We need the long side wall of a palletizing station's base. It joins deck, front beam and rear wall, guides pallets pushed against it, and takes the forks when the station is moved. Heights are from the floor, y is from the column's axis.

- Deck underside: 138 mm. The floor may rise 8 mm.
- Front beam's rear face: y −760. Base ends at y 1,150.
- Two fork channels, 250 mm wide inside, with their floor at 34 mm, butt against the inner face at y −305 and 415. Forks are 160 × 50 mm.
- An outer wing wall meets the outside at y −610 to −605.
- A pallet sensor with an M18 × 1 barrel looks out at y −540, 80 mm up, and must not stand proud.

The station weighs 540 kg, shared by four fork openings. Indoor floor, wet mopping. 1,000 a year.

This is a flat wall with openings, so I laser-cut it from 5 mm S235 and weld it in. It runs 1,910 mm from beam to rear end and from 10 to 138 mm above the floor, clear of the bumps.

The fork openings are 242 × 80 mm, with 5 mm corner radii. They are 8 mm narrower than the channels, so each channel's side walls end behind solid sheet, where they can be welded, and a fork doesn't catch their edges.

When the truck lifts, the forks bear on the 22 mm strip above each opening. One opening carries 540 × 9.81 / 4 = 1.32 kN. As a fixed strip without the deck's help it sees 1,324 × 242 / 8 = 40 N m, on 403 mm³: 99 MPa. The deck welded above lowers that.

The sensor screws straight into an M18 × 1 thread. 5 mm gives it five turns, and it can be set back behind the guiding face.

The model, in CadQuery:

```python
"""Side skirt. The web of the base, from the front beam to the rear skirt; it runs on under the wing"""

import cadquery as cq

DECK_Z, DECK_T, BASE_CLEAR = 150, 12, 10
BASE_FRONT = -900
WING_BACK = -605
BASE_REAR = 1150
BEAM = 140
DECK_FRONT = BASE_FRONT + BEAM
SKIRT_T = 5
FORK_Y, FORK_W, FORK_H, FORK_Z = (-305, 415), 250, 80, 36
PALLET_SENSOR_Y = WING_BACK + 65
PALLET_SENSOR_Z = 80

skirt = (
    cq.Workplane("XY")
    .box(SKIRT_T, BASE_REAR - DECK_FRONT, DECK_Z - DECK_T - BASE_CLEAR, centered=(True, False, False))
    .translate((0, DECK_FRONT, BASE_CLEAR))
)

forks = (
    cq.Workplane("YZ")
    .pushPoints([(y, FORK_Z + FORK_H / 2) for y in FORK_Y])
    .rect(FORK_W - 8, FORK_H)
    .extrude(SKIRT_T, both=True)
    .edges("|X")
    .fillet(5)
)

sensor = (
    cq.Workplane("YZ")
    .center(PALLET_SENSOR_Y, PALLET_SENSOR_Z)
    .circle(18 / 2)  # M18 x 1
    .extrude(SKIRT_T, both=True)
)

result = skirt.cut(forks).cut(sensor)
```
